This plate holds a 1.6 kg motorised mirror in a theatre spotlight's colour frame slot, which takes frames 158.8 mm square and is 6 to 9 mm deep. Measured from the end that goes in first and from the plate's back, the 127 mm beam opening is centred at 79.4; a column 51 wide stands from 203 to 260, held from each side by M4 screws at 213 and 251.5, 10.5 above the back; and two leaf springs 11.5 wide take 3 mm countersunk rivets at 159.5 and 182.5, 73.65 either side of the centreline, with the back left flat. It must bear a 50 N push along the plate, 134 above the back, together with the unit's weight acting about 140 above it, in air up to 40 °C. We need 1,500 a year.

The column wants something upright to screw to, so I cut a notch and fold two flanges up out of it. Laser and brake do that with no special tool. The flanges stand 51.8 apart, 0.4 clear of the column on each side. They are 96 long and begin just outside the slot, so they stiffen the overhang as well.

Thickness is settled beside the opening, where two strips of 15.9 mm remain. If they carry everything, 50 N × 134 over 2 × 15.9 × 3²/6 gives 140 MPa, and the weight adds about 45. Aluminium 5052-H32 typically yields at 193 but is only guaranteed to reach 160, so strips that carried all 185 could bend for good. The slot helps: it holds the plate from its mouth to the inner end, 158.8 mm, and the opening is centred halfway, where about half the moment is left: 185 / 2 gives some 93 MPa. So 3 mm should hold, but that rests on how the slot grips the plate and must be tested.

The M4 holes lie 1.25 mm from the end of the bend, so they are drilled after folding. The rivet seats are countersunk from the back to keep it flat. A slot across the notch's front end frees both folds. Four 5 mm holes stand on a 120 square round the opening.

CAD program (CadQuery, mm):

```python
"""Mounting plate. Its back is z = 0; x = 0 lies 110 from the end that goes in first."""

import cadquery as cq

seam = 0.4                                      # room at a folded edge for the brake's scatter and the powder coat
m4_clear = 4.5
plate_l, plate_w, plate_t, plate_r = 260, 158.8, 3, 13
aperture_d, frame_hole_d, frame_hole_pitch = 127, 5, 120
flange_l, flange_h, flange_r, flange_fold = 96, 17.5, 3, 4
foot_xs, foot_z = (103, 141.5), 10.5
spring_w = 11.5
rivet_xs = (49.5, 72.5)
rivet_hole = 3.2
rivet_head = 5.2
back_x = 150
arm_w = 51
flange_in = arm_w / 2 + seam
plate_end = back_x - plate_l
aperture_x = plate_end + plate_w / 2
spring_y = (plate_w - spring_w) / 2
rivet_places = [(x, side * spring_y) for side in (-1, 1) for x in rivet_xs]

root = flange_in + plate_t + flange_fold
plate = (
    cq.Workplane("XY")
    .center(back_x - plate_l / 2, 0)
    .rect(plate_l, plate_w)
    .extrude(plate_t)
    .edges("|Z")
    .fillet(plate_r)
    .faces(">Z")
    .workplane(origin=(aperture_x, 0, 0))
    .hole(aperture_d)
    .rarray(frame_hole_pitch, frame_hole_pitch, 2, 2)
    .hole(frame_hole_d)
    .faces(">Z")
    .workplane(origin=(back_x - flange_l / 2, 0, 0))
    .rect(flange_l, 2 * root)
    .cutThruAll()
    .faces(">Z")
    .workplane(origin=(back_x - flange_l - plate_t / 2, 0, 0))
    .slot2D(2 * (root + plate_t), plate_t, 90)
    .cutThruAll()
    .faces("<Z")
    .workplane(origin=(0, 0, 0))
    .pushPoints(rivet_places)                   # the back lies flat in the slot
    .cskHole(rivet_hole, rivet_head, 90)
)

flanges = (
    cq.Workplane("YZ", origin=(back_x - flange_l, 0, 0))
    .moveTo(root + plate_t, 0)
    .lineTo(root, 0)
    .tangentArcPoint((flange_in, plate_t + flange_fold), relative=False)
    .lineTo(flange_in, flange_h)
    .lineTo(flange_in + plate_t, flange_h)
    .lineTo(flange_in + plate_t, plate_t + flange_fold)
    .tangentArcPoint((root, plate_t), relative=False)
    .lineTo(root + plate_t, plate_t)
    .close()
    .extrude(flange_l)
    .mirror("XZ", union=True)
)

foot_holes = (
    cq.Workplane("XZ")
    .pushPoints([(x, foot_z) for x in foot_xs])
    .circle(m4_clear / 2)
    .extrude(root, both=True)
)

result = (
    plate.union(flanges)
    .edges("|Y")
    .edges(">Z")
    .fillet(flange_r)
    .cut(foot_holes)
)
```
